The hip of a toy spider's leg swings about a fixed point on the gear case, held at a distance of 30.5 mm by this link. At the fixed end, the datum, the case carries a 3.8 mm stud whose two lugs, 5.6 mm across and 1.6 mm wide, stand 2.4 mm above its seat and point 105° up from the outward level; the link swings between 30° and 70°. At the other end the leg lies on the link's outer side, 3 mm thick, with a 4 mm eye and two opposite notches 2 mm wide and 6 mm across, which stay at least 45° off the link's length. Joined by hand without tools, it sees about 10 N of push or pull when a foot is held, and 800,000 a year are needed.

A link with a pivot at each end is only pushed and pulled, so a flat ABS plate is enough. It is 2 mm thick, which leaves 0.4 mm under the case's lugs. Pushed endways, it would buckle only at about π² × 2200 × 5.3/30.5² = 120 N, against 10 N. The ends are 8.2 mm round and the sides bow out to 10 mm.

The eye at the case is 4 mm, with two notches along the link. They would meet the lugs at 105°, and the link never swings past 70°, so it goes on by hand and then stays locked.

The other end carries a stud of the same kind for the leg, 3.8 mm thick with lugs along the link. A slot through the plate under the lugs lets the mould form them from behind, without slides.

CAD program (build123d, mm):

```python
"""Upper rocker."""

from math import cos, radians, sin, tan
from build123d import *

DRAFT = 1
FINE_DRAFT = 0.6
PLAY = 0.2  # in moulded pivots and between moving layers
LEAD_IN = 0.3
UPPER_ROCKER_L = 30.5
EYE_D = 4
STUD_D = EYE_D - PLAY
LUG_SPAN, LUG_W, LUG_T = 5.6, 1.6, 1.2
NOTCH_SPAN, NOTCH_W = 6, 2
WINDOW_SPAN, WINDOW_W = 6.2, 2  # the mould reaches the lugs through these windows
LINK_T = 2
UPPER_ROCKER_W, UPPER_ROCKER_END_D = 10, 8.2
LEG_T = 3


def polar(length, angle, start=(0, 0)):
    return start[0] + length * cos(radians(angle)), start[1] + length * sin(radians(angle))


UP = (Align.CENTER, Align.CENTER, Align.MIN)


def keyhole(angle=0):
    """A bayonet eye: the notches pass the lugs of a stud."""
    with BuildSketch() as outline:
        Circle(NOTCH_SPAN / 2)
        Rectangle(NOTCH_SPAN + 1, NOTCH_W, rotation=angle, mode=Mode.INTERSECT)
        Circle(EYE_D / 2)
    return outline.sketch


def lug_window(base_t, link_t):
    """The room for the mould's blades: through a base under z = 0, up to the lugs."""
    with BuildPart() as window:
        with BuildSketch(Plane.XY.offset(-base_t)):
            Circle(WINDOW_SPAN / 2)
            Rectangle(WINDOW_SPAN + 1, WINDOW_W, mode=Mode.INTERSECT)
        extrude(amount=base_t + link_t + 2 * PLAY, taper=FINE_DRAFT)
    return window.part


def stud(base_t, link_t):
    """A bayonet stud for a link of that thickness, its lugs along x; its root bridges the window in the base under z = 0."""
    under = link_t + 2 * PLAY
    with BuildPart() as part:
        with Locations((0, 0, under)):
            Cylinder(LUG_SPAN / 2, LUG_T, align=UP)
        chamfer(part.edges().sort_by(Axis.Z)[-1], LEAD_IN)
        Box(LUG_SPAN + 1, LUG_W, under + LUG_T, align=UP, mode=Mode.INTERSECT)
        add(tapered(STUD_D, under + LUG_T + LEAD_IN + PLAY, FINE_DRAFT))
        chamfer(part.edges().sort_by(Axis.Z)[-1], LEAD_IN)
        add(tapered(STUD_D, base_t, FINE_DRAFT), rotation=(180, 0, 0))
    return part.part


def tapered(bottom_d, height, draft=DRAFT):
    """A drafted boss or hole on z = 0."""
    with BuildPart() as part:
        Cone(bottom_d / 2, bottom_d / 2 - height * tan(radians(draft)), height, align=UP)
    return part.part


def flat_edges(part):
    """The edges of the top and bottom faces."""
    faces = part.faces().filter_by(Plane.XY).sort_by(Axis.Z)
    return faces[0].outer_wire().edges() + faces[-1].outer_wire().edges()


end_r, shoulder = UPPER_ROCKER_END_D / 2, 97  # the bowed sides leave the round ends at this angle
with BuildPart() as rocker:
    with BuildSketch():
        with BuildLine():
            for way in (1, -1):
                ThreePointArc(polar(end_r, way * shoulder), (UPPER_ROCKER_L / 2, way * UPPER_ROCKER_W / 2), polar(end_r, way * (180 - shoulder), (UPPER_ROCKER_L, 0)))
            CenterArc((0, 0), end_r, shoulder, 360 - 2 * shoulder)
            CenterArc((UPPER_ROCKER_L, 0), end_r, shoulder - 180, 360 - 2 * shoulder)
        make_face()
    extrude(amount=LINK_T)
    chamfer(flat_edges(rocker.part), LEAD_IN)
    extrude(keyhole(), LINK_T, mode=Mode.SUBTRACT)
    with Locations((UPPER_ROCKER_L, 0, LINK_T)):
        add(lug_window(LINK_T, LEG_T), mode=Mode.SUBTRACT)
        add(stud(LINK_T, LEG_T))

result = rocker.part
```
